Three AA cells, up to 14.5 mm thick, stand side by side at 15 mm pitch in the back of a toy, and this door closes their bay. Parents open it with a screwdriver; children must not, and in a drop it holds in 69 g of cells.

From the screw's axis, the bay runs from 4.6 to 59.3 mm upward and is 44.8 mm wide and 15.5 mm deep from its rim. Its outer walls are 48.9 mm apart at the rim. A hood starts 61.4 mm up. Under it are two notches, 5.6 mm wide and 1.8 mm deep from the rim, 7.5 mm either side of the middle. The contacts stand at both ends of the bay, 12.5 mm high from its floor, and must not climb out of their slots. The M2.5 screw has a shank waisted to 1.8 mm over 2.2 mm and must stay with the door. 200,000 are made each year.

One screw and two tabs are enough to hold the door, and there is only one fastener to undo. The tabs are 5 mm wide and 1.4 mm thick and reach 1.6 mm under the hood. The screw sits in a rounded tongue at the other end.

Its hole is 2.1 mm, smaller than the M2.5 thread. The screw is wound through once and then hangs by its 1.8 mm waist, which is longer than the 1.6 mm door is thick.

The inside does two more jobs. Two cross ribs reach to 14.55 mm from the bay's floor, so even the thickest cell fits and none can rattle far. Four short posts end 0.2 mm above the contacts and keep them in their slots.

The plate is 48.9 mm wide, flush with the bay's outer walls, with a 0.6 mm radius on its outer edge. It is moulded in ABS. The parting steps down through the tabs, which saves a slide.

The part in build123d (millimetres):

```python
"""Battery door. z points up and y out of the toy's back; the screw's axis is at x = 0, z = 61.8, and the bay's rim at y = 26."""

import math
from build123d import *

THIN = 1.6
DRAFT = 1.0
CELL_D, CELL_LONG, CELL_PITCH = 14.3, 50.3, 15
BAY_HALF, BAY_LOW, BAY_FLOOR, BAY_RIM = 22.4, 66.4, 10.5, 26
STRIP, CELL_SPRING, CONTACT_HIGH = 0.4, 3.6, 12.5
BAY_TOP = BAY_LOW + 2 * STRIP + CELL_SPRING + CELL_LONG
CELL_Y, PACK_HALF, PACK_LOW, DOOR_TOP = BAY_FLOOR + CELL_D / 2, BAY_HALF + 2.2, BAY_LOW - 1.9, BAY_TOP + THIN
DOOR_SCREW_Z, DOOR_BOSS, TAB_WIDE, TAB_LONG = 61.8, 7, 5, 2.1
WAIST = 1.8
PLANES = {"x": Plane.YZ, "y": Plane.XZ, "z": Plane.XY}  # sketches read (y, z), (x, z) and (x, y)


def on(axis, level):
    return PLANES[axis].offset(-level if axis == "y" else level)


def stand(solid, axis, start, end):
    """A solid that rises along z, set on the plane at start so that it points to end."""
    return on(axis, start) * (solid if (end > start) != (axis == "y") else solid.mirror(Plane.XY))


def prism(face, axis, start, end):
    """An outline extruded along an axis."""
    return stand(Solid.extrude(face, (0, 0, abs(end - start))), axis, start, end)


def rounded(at, wide, high, radius=0):
    with BuildSketch() as outline:
        with Locations(at):
            RectangleRounded(wide, high, radius) if radius else Rectangle(wide, high)
    return outline.face()


def block(axis, at, wide, high, start, end, radius=0, draft=DRAFT):
    """A rounded rectangle extruded along an axis; it narrows by draft from start to end, or widens if that is negative."""
    if not draft:
        return prism(rounded(at, wide, high, radius), axis, start, end)
    long = abs(end - start)
    less = long * math.tan(math.radians(draft))
    ends = [rounded(at, wide, high, radius), Pos(0, 0, long) * rounded(at, wide - 2 * less, high - 2 * less, radius and radius - less)]
    return stand(Solid.make_loft([face.outer_wire() for face in ends], ruled=True), axis, start, end)


def between(axis, u, v, start, end, radius=0, draft=DRAFT):
    return block(axis, (sum(u) / 2, sum(v) / 2), abs(u[1] - u[0]), abs(v[1] - v[0]), start, end, radius, draft)


def turned(points):
    """A profile of (radius, z) points, revolved about z."""
    return Solid.revolve(Face(Wire.make_polygon([(r, 0, z) for r, z in points])), 360, Axis.Z)


def bore(axis, at, d, start, end, lead=0.3, draft=0.0):
    """A hole with a lead-in at its mouth."""
    long = abs(end - start)
    floor = d / 2 - (long - lead) * math.tan(math.radians(draft))
    return stand(Pos(*at) * turned([(0, -0.1), (d / 2 + lead + 0.1, -0.1), (d / 2, lead), (floor, long), (0, long)]), axis, start, end)


with BuildPart() as door:
    with BuildSketch(on("y", BAY_RIM)):
        add(rounded((0, (PACK_LOW + DOOR_TOP) / 2), 2 * PACK_HALF - 0.3, DOOR_TOP - PACK_LOW, 2))
        with Locations((0, DOOR_SCREW_Z + 1.5)):
            SlotCenterToCenter(3, DOOR_BOSS, rotation=90)
    extrude(amount=-THIN)
    fillet(door.edges().group_by(Axis.Y)[-1], 0.6)
    add(bore("y", (0, DOOR_SCREW_Z), WAIST + 0.3, BAY_RIM + THIN, 20), mode=Mode.SUBTRACT)  # the screw is wound through once, and then hangs by its waist
    for s in (1, -1):
        x = (s * CELL_PITCH / 2 - TAB_WIDE / 2, s * CELL_PITCH / 2 + TAB_WIDE / 2)
        add([between("y", x, (DOOR_TOP - 3, DOOR_TOP), BAY_RIM, BAY_RIM - 1, 0, 0),
             between("y", x, (DOOR_TOP - 3, DOOR_TOP + TAB_LONG), BAY_RIM - 0.1, BAY_RIM - 1.5, 0, 0)])
        add([block("y", (s * CELL_PITCH / 2, z), TAB_WIDE - 0.2, 1, BAY_RIM, BAY_FLOOR + CONTACT_HIGH + 0.2, 0, 0) for z in (BAY_LOW + 0.6, BAY_TOP - 0.6)])  # keep the contacts down
    add([block("y", (0, z), 2 * BAY_HALF - 0.2, 1, BAY_RIM, CELL_Y + CELL_D / 2 + 0.25, 0, 0) for z in (BAY_LOW + 14, BAY_TOP - 14)])  # ribs over the cells

result = door.part
```
